- Carries one side of a 46 kg battery unit in a rack and guides it as two people slide it in from the front. The same part must fit left and right.
- x from the posts' inner face, y from their front, z from the unit's underside (mm).
- Post faces to join to: y 0 to 17, 34 to 47, 547 to 560 and 577 to 594. The edges at y 0, 47, 547 and 594 are rounded over 3.8.
- The unit's case is 436.8 wide, between posts 450 apart. It should end up with 1 to 1.5 of play a side, even if it enters skewed.
- Units are 133 high and follow each other at 147.5.
- Load: 226 N, at worst in the middle of the 500 between the posts.
- 108,000 a year; dry room.

A ledge to carry and a wall to guide make an angle: 25 mm ledge, 50 mm upright, 1.9 mm DC01 steel. At mid-span 226 N gives 226 × 0.5 / 4 = 28 N m. On 1,140 mm³ that is 25 MPa.

The case has 6.6 mm of room on each side, too much to guide it. The sheet and two pads, embossed 3.4 mm high, bring this down to 1.3 mm. Their ends are ramps of 10 degrees, about 19 mm long, which push a skewed case straight where a step would catch it. Embossing saves separate guide strips.

The rail is 584 mm long and starts 5 mm behind the posts' front, past their rounded edge. Four 6 mm holes, one over each post face, take plug welds. At this volume, screws would cost much more fitting time. Holes and pads are symmetrical about the middle, so one rail fits both sides.

The volume pays for a compound die, and for a second die that forms pads and ledge.

CAD program (CadQuery, mm):

```python
"""Rail. Angle that carries a unit on its ledge at z = 0; two pads guide the case and lead a skewed one in. It is plug welded to the posts. Here y = 0 is the middle of the rail, 297 behind the posts' front."""

from math import radians, tan
import cadquery as cq

THICK = 1.9
FRAME_D = 594
RAIL_H, RAIL_LEDGE, RAIL_L = 50, 25, 584
RAIL_PAD_L, RAIL_PAD_W, RAIL_PAD_H, RAIL_PAD_Z, RAIL_PAD_PITCH, RAIL_PAD_RAMP = 70, 22, 3.4, 26, 335, 10
PLUG_WELD, PLUG_WELDS = 6, ((12, 15), (38, 38))  # from the frame's end and above the ledge, one on each lip of a post


def span(size, middle=0):
    return middle - size / 2, middle + size / 2


def rail_pads(x):
    """The two embossed pads on the face at x: flat ramps at their ends, 45 degrees above and below."""
    ramp = RAIL_PAD_H / tan(radians(RAIL_PAD_RAMP))
    return (
        cq.Workplane("YZ", origin=(x, RAIL_PAD_PITCH / 2, RAIL_PAD_Z))
        .rect(RAIL_PAD_L, RAIL_PAD_W)
        .workplane(offset=RAIL_PAD_H)
        .rect(RAIL_PAD_L - 2 * ramp, RAIL_PAD_W - 2 * RAIL_PAD_H)
        .loft(ruled=True)
        .mirror("XZ", union=True)
    )


def rail_angle():
    piece = (
        cq.Workplane("XZ")
        .moveTo(0, RAIL_H - THICK)
        .lineTo(0, THICK)
        .tangentArcPoint((2 * THICK, -THICK), relative=False)
        .lineTo(RAIL_LEDGE, -THICK)
        .lineTo(RAIL_LEDGE, 0)
        .lineTo(2 * THICK, 0)
        .tangentArcPoint((THICK, THICK), relative=False)
        .lineTo(THICK, RAIL_H - THICK)
        .close()
        .extrude(RAIL_L / 2, both=True)
        .edges("(|X and >Z) or (|Z and >X)")
        .fillet(4)
    )
    holes = (
        cq.Workplane("YZ")
        .pushPoints([(y, z) for inset, z in PLUG_WELDS for y in span(FRAME_D - 2 * inset)])
        .circle(PLUG_WELD / 2)
        .extrude(THICK)
    )
    return piece.cut(holes)


inner, outer = rail_pads(THICK), rail_pads(0)

result = rail_angle().union(inner).cut(outer)
```
